A robot vacuum cleaner's control panel needs a facing that gives its keys, lamps and display one clean surface, wiped with a damp cloth. It lies in a recess 172.4 × 40.4 mm, 0.5 mm deep, with 8.2 mm corners. From the recess's middle, with x to the right and y up, three round keys of 13.5 mm come through at x 20.5, 42.7 and 64.9, y −1. A display of 25 × 15.5 mm stands at x −23.5, y −1, and ends 0.1 mm below the panel's surface. Five 3 mm lamps end just under the recess's floor, at (−72, −9.5), (−54, −9.5), (−76, 8), (−61, 8) and (−46, 8). Yearly need: 50,000.

A flat piece with nine openings and no depth is cut quickest from sheet, so this is polycarbonate film on a steel-rule die. PC stands wiping and finger pressure. Transfer tape 0.13 mm thick holds it to the panel, so the film itself is 0.375 mm: together they make the 0.5 mm drawn, fill the recess and lie flush. Its outline is 172 × 40 mm with 8 mm corners, which leaves 0.2 mm all round for laying it in.

The key holes are 14.1 mm, so each key has 0.3 mm of room and doesn't rub. The display needs an opening, because it rises into the film's thickness: 25.6 × 16.1 mm, again 0.3 mm a side. The lamps shine through 3.2 mm holes. The narrowest web, between two keys, is 8.1 mm wide, so the film doesn't tear when it is peeled and placed.

The model, in build123d:

```python
"""Control strip."""

from build123d import *

STRIP_Y, STRIP, FILM = -85, (172, 40), 0.5
KEY_Y, KEY_X, KEY_PITCH, KEY_D = -86, 42.7, 22.2, 13.5
DISPLAY_X, DISPLAY = -23.5, (25, 15.5, 8)
INDICATORS = {"Blue lamp": [(-72, -94.5)], "Red lamp": [(-54, -94.5), (-76, -77)], "Green lamp": [(-61, -77)], "Yellow lamp": [(-46, -77)]}


def key_places():
    return [(KEY_X + k * KEY_PITCH, KEY_Y) for k in (-1, 0, 1)]


def lamp_places():
    return [at for places in INDICATORS.values() for at in places]


def strip_holes():
    """Centre and diameter of each round hole, from the strip's middle."""
    return [((x, y - STRIP_Y), d) for places, d in ((key_places(), KEY_D + 0.6), (lamp_places(), 3.2)) for x, y in places]


with BuildPart() as strip:
    with BuildSketch():
        RectangleRounded(*STRIP, 8)
        with Locations((DISPLAY_X, KEY_Y - STRIP_Y)):
            RectangleRounded(DISPLAY[0] + 0.6, DISPLAY[1] + 0.6, 0.5, mode=Mode.SUBTRACT)
        for at, d in strip_holes():
            with Locations(at):
                Circle(d / 2, mode=Mode.SUBTRACT)
    extrude(amount=FILM)

result = strip.part
```
